Design the end piece of a robot arm, which turns with the last axis and holds the gripper. 600 a year.

- Datum: the outer face of the drive's output plate. The plate is 87.88 mm across and 8 mm thick, with six M4 through threads on an 81 mm circle and a 3 mm dowel 4 mm proud on that circle, midway between two screws.
- The wrist behind is 92 mm across; its mouth lies 0.5 mm behind the plate.
- Tool side: eight M4 on a 60 mm circle, a 35 mm centring bore and a 4 mm pin hole on the same circle. A bought plug, pushed 4 mm into the bore from behind, shuts off the inside. The face is at most 40 mm from the datum.
- Inside: a 60 mm round board on four 8 mm posts with 8 mm M3 studs, on a 48 mm circle. Board and wires need 17 mm of height.
- In the side: an M12 × 1 socket with a 16 mm head, reaching 10 mm inward from its seat.
- Load: 5 kg at the tool face, 50 N m about the axis.
- Indoors, handled by people.

Nearly every surface is round about one axis and the fits matter, so I turn it from 6061-T6 bar, drill it from three sides and paint it with fits, seats and threads masked. The outside is 92 mm, flush with the wrist, and a 72 mm boss 7 mm high carries the tool face, 34.5 mm from the datum.

The rear recess, 88 mm across, fits round the plate with 0.12 mm of play. Behind it a 68 mm room, 21.5 mm deep, takes board and wires. That leaves a 13 mm floor, enough for 7 mm tool threads from one side and 9 mm post threads from the other.

Six M4 screws enter from the front, outside the boss, in counterbores that leave 18 mm under the heads. At 50 N m each must hold 50 / (6 × 0.0405) = 206 N by friction.

The M12 socket sits between two of these screws on a flat cut 42 mm from the axis. Its inner end stops at 32 mm, clear of the board's 30 mm edge.

The part in build123d (millimetres):

```python
"""Tool mount. z = 0 is the wrist's mouth and z points into the wrist: the datum, the plate's outer face, lies at z = -8.5, the tool face at z = -43."""

import math
from dataclasses import dataclass
from types import SimpleNamespace as Sizes
from build123d import *

WALL = 4  # of the wrist's casting
LEAD = 0.5  # lead-in chamfers
TRACK_UNDER = 0.1
GAP = 0.5  # running gap at a body's mouth
MARK_W, MARK_DEEP, MARK_LONG = 1.5, 0.5, 3  # zero marks
DOWEL_D = 3
DOWEL_L = 8
CAP_WALL = 2.5
SKIRT_H = 3.5
SEAL_T = 3
SEAL_SQUEEZE = 0.9
PILLAR_INSET = 7.5
CASE_WALL = 6
COVER_PILOT = 1.5
COVER_RIM = 3
SPLINE_PILOT = 2
SHAFT_SEAL_W, SEAL_LIP, CAM_HUB = 4, 1, 5
CODE_RING = Sizes(h=5.5, hub=3, gap=0.5, play=0.02, seat=4, step=0.8, collar=1)
PLATE_T = 3
BOARD_LIFT = 8
STUD = 8
METRIC = {
    2: Sizes(pitch=0.4, core=1.6),
    3: Sizes(pitch=0.5, core=2.5, clear=3.4, head=5.5, key=2.5, bore=6),
    4: Sizes(pitch=0.7, core=3.3, clear=4.5, head=7, key=3, bore=7.5),
    5: Sizes(pitch=0.8, core=4.2, clear=5.5, head=8.5, key=4, bore=9),
    6: Sizes(pitch=1, core=5, clear=6.6, head=10, key=5, bore=11),
    8: Sizes(clear=9),
    12: Sizes(pitch=1, core=11),
    25: Sizes(pitch=1.5, core=23.5),
}
BEARINGS = {
    "6702": Sizes(name="6702", bore=15, inner=17, d=21, w=4, grams=3.4),
    "6704": Sizes(name="6704", bore=20, inner=22.9, d=27, w=4, grams=6),
    "6803": Sizes(name="6803", bore=17, inner=19.9, d=26, w=5, grams=8),
    "6805": Sizes(name="6805", bore=25, inner=28.8, d=37, w=7, grams=22),
    "6806": Sizes(name="6806", bore=30, inner=33.8, d=42, w=7, grams=26),
}
CIRCLIPS = {
    20: Sizes(thick=1.2, groove_d=19, groove_w=1.3, edge=1.5, back=2.6, lug=4, grams=1.3),
    25: Sizes(thick=1.2, groove_d=23.9, groove_w=1.3, edge=1.7, back=3, lug=4.4, grams=1.9),
    30: Sizes(thick=1.5, groove_d=28.6, groove_w=1.6, edge=2.1, back=3.5, lug=5, grams=3.3),
}
CIRCLIP_ROOM = 0.1


def screws(count, m, length, circle=0, lean=0):
    return Sizes(count=count, m=m, length=length, circle=circle, lean=lean)


class JointSize(Sizes):
    """One size of joint. The tool mount uses only its outside diameter d and radius r."""

    def __init__(self, **sizes):
        super().__init__(**sizes)
        self.r = self.d / 2
        self.room_r = self.r - WALL
        self.seat_z = self.gear_l + self.case_flange
        self.flange_z = self.gear_l - self.gear_flange
        self.seal_z = self.gear_l + SPLINE_PILOT + 0.5
        self.front_z = self.seal_z + SHAFT_SEAL_W + SEAL_LIP
        self.stack_z = self.front_z + self.bearing.w + 1 + self.end_turns
        self.case_z = self.stack_z + self.stack + self.end_turns + 1 + COVER_PILOT
        self.rear_z = self.case_z - 1
        self.cover_z = self.rear_z + self.bearing.w + 2
        self.post_z = self.case_z + COVER_RIM
        self.plate_z = self.post_z + self.standoff
        self.output_ring_z = self.plate_z - CODE_RING.gap - CODE_RING.h
        self.motor_ring_z = self.output_ring_z - CODE_RING.gap - CODE_RING.h
        self.brake_h = self.motor_ring_z - CODE_RING.gap - self.cover_z
        self.board_z = self.plate_z + PLATE_T + BOARD_LIFT
        self.cam_z = self.gear_l - self.spline_w - 1
        self.hub_z = self.cam_z - CAM_HUB
        self.circlip = CIRCLIPS[self.bearing.bore]
        self.groove_z = self.hub_z - CIRCLIP_ROOM - self.circlip.groove_w
        self.pillar_r = self.r - PILLAR_INSET
        self.pillar_z = self.top - self.notch_h - CAP_WALL
        self.rib_z = self.pillar_z - self.pillar
        self.rim_z = self.edge + SKIRT_H - SEAL_T + SEAL_SQUEEZE
        self.post_circle = self.stator_d + CASE_WALL
        self.rotor_bore = self.bearing.bore + 3
        self.track_d = self.bearing.bore - TRACK_UNDER
        self.end_d = self.track_d - 0.1
        self.code_seat, self.race_bore = self.nose_seal
        self.nose_z = self.race_w - SHAFT_SEAL_W - 1
        self.shaft_bore = self.tube_d + 1
        self.ring_stop_d = max(self.tube_d, self.steady.bore + CODE_RING.step)


SMALL_BOARD = Sizes(name="Small drive board", d=80, hole=14, power="Power", amps=9, passed=5, fuse=5, shunt="10mR", cans=2, can_d=8, motor=16.3, row=11.8)
TOOL_BOARD = Sizes(name="Tool board", d=60, circle=48)
WRIST = JointSize(
    name="Wrist", d=92, mouth=56, top=119, edge=91.5, slant=15, round=4, notch_w=9, notch_h=8.5,
    bulkhead=7, pillar=30, plate_web=6, board=SMALL_BOARD, holder="Wrist cable holder",
    gear=17, gear_rated=31, gear_peak=70, tilt=64, gear_grams=620,
    gear_d=79, gear_l=32, gear_flange=8, nose_d=62, pitch_d=43, spline_w=5,
    race_d=46, race_w=14, mount=screws(8, 4, 20, 71), output=screws(6, 4, 12, 36),
    case_d=63, case_flange=5, tie=12, stator_d=50, rotor_d=30, stack=12, end_turns=3, torque=0.32, watts=100, motor_grams=(130, 25),
    bearing=BEARINGS["6704"], flats=18.5, nose_seal=(18, 26), case_seal=(20, 26),
    steady=BEARINGS["6702"], tube_d=15, tube_bore=13, code_d=30,
    brake_d=48, brake=0.5, brake_grams=110, standoff=25, rated=25, peak=50)
TOOL = Sizes(shoulder=36, face=43, boss_d=72, bore=35, holes=screws(8, 4, 8, 60), ring=screws(6, 4, 25, 81),
             plate_d=88, plate_t=8, room_d=68, room_z=30, grip=18, pin_d=4, pin_depth=6,
             socket_m=12, socket_seat=18, socket_z=19, socket_angle=270, socket_r=42)
UP = (Align.CENTER, Align.CENTER, Align.MIN)


def section(*corners):
    """Half section for a revolve about z, from corners (r, z). A third figure rounds the corner, or chamfers it if negative."""
    with BuildSketch() as sketch:
        Polygon(*[corner[:2] for corner in corners], align=None)
        for r, z, size in (corner for corner in corners if len(corner) == 3):
            vertex = sketch.vertices().sort_by_distance((r, z, 0))[0]
            if size > 0:
                fillet(vertex, size)
            else:
                chamfer(vertex, -size)
    return Plane.XZ * sketch.sketch.face()


def on_circle(count, circle, z, start=None, down=False):
    """Places on a bolt circle, half a step off the x axis unless a start is given; their z points out of the face."""
    start = 180 / count if start is None else start
    return [Rot(0, 0, start + 360 * k / count) * Pos(circle / 2, 0, z) * Rot(180 * down, 0, 0) for k in range(count)]


def on_rim(count, d, z, start=0):
    """Places round a cylinder; their z points outward."""
    return [Rot(0, 0, start + 360 * k / count) * Pos(d / 2, 0, z) * Rot(0, 90, 0) for k in range(count)]


@dataclass
class Holes:
    """A set of like holes: drilled, tapped, reamed or spot-faced."""
    name: str
    places: list
    d: float
    depth: float
    kind: str = "drill"
    through: bool = True
    counterbore: tuple = None
    countersink: float = None

    @property
    def drill_d(self):
        return METRIC[self.d].core if self.kind == "tap" else round(self.d - 0.2, 1) if self.kind == "ream" else self.d

    @property
    def drill_depth(self):
        if self.through or self.kind not in ("tap", "ream"):
            return self.depth
        return self.depth + (3 * METRIC[self.d].pitch if self.kind == "tap" else 1)

    def at(self, frame):
        return Holes(**{**vars(self), "places": [frame * place for place in self.places]})


def drill(*sets):
    """Cuts sets of holes into the part that is being built."""
    for holes in sets:
        r, core = holes.d / 2, holes.drill_d / 2
        if holes.counterbore:
            wide, deep = holes.counterbore
            corners = [(wide / 2, 6), (wide / 2, -deep), (r, -deep - (wide / 2 - r if holes.countersink else 0))]
        elif holes.countersink:
            corners = [(holes.countersink / 2 + 0.3, 0.3), (r, r - holes.countersink / 2)]
        else:
            corners = [(r, 0.3)]
        corners.append((r, -holes.depth))
        if holes.drill_depth > holes.depth:
            corners += [(core, -holes.depth), (core, -holes.drill_depth)]
        point = 0 if holes.through or holes.kind == "spot" else core * math.tan(math.radians(31))
        with BuildPart(mode=Mode.PRIVATE) as tool:
            revolve(section((0, corners[0][1]), *corners, (0, -holes.drill_depth - point)), Axis.Z)
        with Locations(*holes.places):
            add(tool.part, mode=Mode.SUBTRACT)


def zero_marks(r, z0, z1):
    """Engraves a zero mark in each side of a rim."""
    with Locations(*on_circle(2, 2 * (r - MARK_DEEP) + MARK_W, z0)):
        Cylinder(MARK_W / 2, z1 - z0, align=UP, mode=Mode.SUBTRACT)


def end_ring_places(end, z, down):
    return on_circle(end.ring.count, end.ring.circle, z, 0 if end is TOOL else None, down)


def end_dowel_place(end, z, down=False):
    return on_circle(1, end.ring.circle, z, 30, down)[0]


TOOL_SOCKET_PLACE = on_rim(1, 2 * TOOL.socket_r, -TOOL.socket_z, TOOL.socket_angle)[0]


def tool_mount_section():
    seat = -GAP - TOOL.plate_t
    return section((WRIST.r, -GAP, -0.3), (WRIST.r, -TOOL.shoulder, 1.5), (TOOL.boss_d / 2, -TOOL.shoulder, 0.5), (TOOL.boss_d / 2, -TOOL.face, -LEAD),
                   (TOOL.bore / 2, -TOOL.face, -LEAD), (TOOL.bore / 2, -TOOL.room_z, -LEAD), (TOOL.room_d / 2, -TOOL.room_z, 2),
                   (TOOL.room_d / 2, seat, -LEAD), (TOOL.plate_d / 2, seat), (TOOL.plate_d / 2, -GAP, -LEAD))


def tool_mount_holes():
    ring, face, seat = TOOL.ring, TOOL.holes, GAP + TOOL.plate_t
    wall = TOOL.shoulder - seat
    return Sizes(
        face=[Holes("tool threads", on_circle(face.count, face.circle, -TOOL.face, 0, True), face.m, face.length - 1, "tap", False),
              Holes("tool pin hole", on_circle(1, face.circle, -TOOL.face, 180 / face.count, True), TOOL.pin_d, TOOL.pin_depth, "ream", False),
              Holes("mount screw holes", end_ring_places(TOOL, -TOOL.shoulder, True), METRIC[ring.m].clear, wall, counterbore=(METRIC[ring.m].bore, wall - TOOL.grip))],
        back=[Holes("dowel hole", [end_dowel_place(TOOL, -seat)], DOWEL_D + 0.1, DOWEL_L / 2 + 1, through=False),
              Holes("standoff threads", on_circle(4, TOOL_BOARD.circle, -TOOL.room_z), 3, STUD + 1, "tap", False)],
        side=[Holes("socket seat", on_rim(1, WRIST.d, -TOOL.socket_z, TOOL.socket_angle), TOOL.socket_seat, WRIST.r - TOOL.socket_r, "spot", False),
              Holes("socket thread", [TOOL_SOCKET_PLACE], TOOL.socket_m, TOOL.socket_r - TOOL.room_d / 2 + 1, "tap")])


with BuildPart() as mount:
    revolve(tool_mount_section(), Axis.Z)
    for sets in vars(tool_mount_holes()).values():
        drill(*sets)
    zero_marks(WRIST.r, -GAP - MARK_LONG, 0)

result = mount.part
```
